For the endless pan of a sewer crawler's camera we need the wheel that a hardened steel worm turns, 40 turns to one. The worm is single-start, right-hand, module 1, 12 mm in pitch diameter, and its axis lies 26.07 mm from the pan axis. Taking the worm's axis as zero along the spindle, the wheel sits on a 20 mm seat with a 4 mm DIN 6885 key, between a circlip at −4 mm and a ball bearing at +8 mm, whose inner ring is 25.2 mm across. It also carries a 6 × 3 mm magnet at 14.5 mm radius, facing the circlip's side, for a home sensor. Torque is 0.8 N m, 1.2 at peak, at 10 rpm in grease. Yearly need is 200.

Against a hard steel worm the wheel should be the softer, well-sliding partner, so it is phosphor bronze, turned, hobbed and broached.

At 1.2 N m the teeth carry only 1.2 / 0.02 = 60 N. That is light enough for a plain helical rim, hobbed at the worm's lead angle of 4.8°. It needs no throat, so its place along the spindle isn't critical. The 40 teeth are 8 mm wide and centred on the worm, from −4 to +4 mm.

A hub 28 mm across runs on toward the bearing and gives the key more length. Its last millimetre steps down to 23.5 mm, so it touches only the inner ring and clears the rest of the bearing. Circlip and bearing then hold the wheel endwise.

The magnet's pocket is 6.1 mm wide and 3 mm deep. It fits between bore and tooth roots with over 1 mm of bronze on each side.

The model, in CadQuery:

```python
"""Pan wheel."""

import math
import cadquery as cq

LEAD_IN = 0.5
MAGNET = (6, 3)
KEYWAY = {4: (2.5, 1.8), 5: (3, 2.3)}  # DIN 6885: depth in the shaft and in the hub
BACKLASH = 0.08
WHEEL_TEETH = 40
WORM_Q = 12
PAN_M = 1
LEAD_ANGLE = math.degrees(math.asin(1 / WORM_Q))
PAN_BEARINGS = (43, 65)
PAN_WHEEL_Y = 31
PAN_HOME_R = 14.5
WORM_Y = PAN_WHEEL_Y + 4


def hub_keyway(bore, width):
    depth = KEYWAY[width][1]
    return cq.Workplane("XY").box(bore / 2, width, 200, centered=(False, True, True)).translate((depth, 0, 0))


def involute_wheel(workplane, module, teeth, helix=0):
    """The section of a 20 degree involute gear, with a tooth on +x."""
    stretch = 1 / math.cos(math.radians(helix))
    pressure = math.atan(math.tan(math.radians(20)) * stretch)
    pitch = module * teeth * stretch / 2
    base, tip, root = pitch * math.cos(pressure), pitch + module, pitch - 1.25 * module

    def flank(r, tooth, side):
        roll = math.acos(min(base / r, 1))
        half = math.pi / 2 / teeth - BACKLASH * module / 2 / pitch + math.tan(pressure) - pressure - math.tan(roll) + roll
        a = 2 * math.pi * tooth / teeth + side * half
        return (r * math.cos(a), r * math.sin(a))

    section = workplane.moveTo(*flank(root, 0, -1))
    for k in range(teeth):
        if k > 0:
            section = section.lineTo(*flank(root, k, -1))
        section = (
            section.threePointArc(flank(pitch, k, -1), flank(tip, k, -1))
            .threePointArc(flank(tip, k, 0), flank(tip, k, 1))
            .threePointArc(flank(pitch, k, 1), flank(root, k, 1))
        )
    return section.close()


def worm_wheel_rim(module, width):
    """Right-hand helical teeth about z = 0."""
    twist = math.degrees(width * math.sin(math.radians(LEAD_ANGLE)) / (module * WHEEL_TEETH / 2))
    start = cq.Workplane("XY", origin=(0, 0, -width / 2)).transformed(rotate=(0, 0, -twist / 2))
    return involute_wheel(start, module, WHEEL_TEETH, LEAD_ANGLE).twistExtrude(width, twist)


back = PAN_BEARINGS[0] - WORM_Y
magnet_pocket = (
    cq.Workplane("XY", origin=(0, -PAN_HOME_R, PAN_WHEEL_Y - WORM_Y))
    .circle((MAGNET[0] + 0.1) / 2)
    .extrude(MAGNET[1])
)
wheel = (
    worm_wheel_rim(PAN_M, 2 * (WORM_Y - PAN_WHEEL_Y))
    .union(cq.Workplane("XY").circle(14).extrude(back - 1))
    .union(cq.Workplane("XY").circle(11.75).extrude(back))
    .cut(cq.Workplane("XY", origin=(0, 0, back)).circle(20 / 2).extrude(-20))
    .faces(">Z")
    .edges(cq.selectors.RadiusNthSelector(0))
    .chamfer(LEAD_IN)
    .cut(hub_keyway(20, 4))
    .cut(magnet_pocket)
)

result = wheel
```
